Two of these per pump, 2,000 a year, pass the push of the stroke pistons to the arms of a tilting plate. Each stands in an 8 mm reamed hole, about 14 mm long, and holds a ball centre 12 mm from the plate's face; a bronze slipper with a 16 mm socket is rolled shut over the ball, its lip reaching 3.5 mm past the centre, and swivels by up to 17.5 degrees. The push, always along the piston, reaches 17.2 kN with the plate square and about 7 kN at full tilt, in oil.

The slipper has to swivel 17.5 degrees without its lip running off the ball or touching the neck. At full tilt the lip's inner edge comes to 46.5 degrees from the pin's axis, so I keep the ball round down to 45 degrees. 

The 10 mm neck below it is the weakest section. With the plate square it carries 17.2 kN / 78.5 mm² = 219 MPa. At full tilt, 2.1 kN sideways on a 9 mm lever bends it by about 190 MPa, with 85 MPa of compression on top.

A 14 mm collar takes the push on the plate, and the shank holds against the sideways part. The shank is 9 mm long and 0.015 mm over its hole, for a press fit.

The ball is 15.97 mm, which leaves 0.03 mm in the socket. It slides under load, so the pin is turned from 16MnCr5, carburised, and ground on ball and shank.

The part in OpenSCAD (millimetres):

```openscad
// Ball pin.

$fn = 96;

PLAY = 0.03;
EDGE = 0.5;
BALL_D = 16;
BALL_NECK = 10;
BALL_FLAT = 7.5;
SOLE = 12;
BALL_R = (BALL_D - PLAY) / 2;
STUD_D = 8;
STUD_L = 9;
STUD_COLLAR = 14;
PRESS = 0.015;

eps = 0.01;
ARC_STEPS = 48;

// Points of an arc about the origin, from angle a0 to a1.
function arc(r, a0, a1) =
    [for (i = [0 : ARC_STEPS])
        let (a = a0 + (a1 - a0) * i / ARC_STEPS)
        r * [cos(a), sin(a)]];

// (radius, z) from below a ball, through its neck, out to d.
function ball_neck(d) =
    let (under = BALL_R * sqrt(0.5))
    [
        [BALL_NECK / 2, BALL_NECK / 2 - 2 * under],
        [BALL_NECK / 2, -9],
        [d / 2, -11],
        [d / 2, -SOLE]
    ];

module ball_end(d) {
    rotate_extrude()
        polygon(concat(
            [[0, BALL_FLAT]],
            arc(BALL_R, asin(BALL_FLAT / BALL_R), -45),
            ball_neck(d),
            [[0, -SOLE]]
        ));
}

// A rod from z0 up to z1, with a chamfer around its low end.
module stud(d, z0, z1) {
    rotate_extrude()
        polygon([
            [0, z0],
            [d / 2 - EDGE, z0],
            [d / 2, z0 + EDGE],
            [d / 2, z1],
            [0, z1]
        ]);
}

union() {
    ball_end(STUD_COLLAR);
    stud(STUD_D + PRESS, -SOLE - STUD_L, -SOLE + eps);
}
```
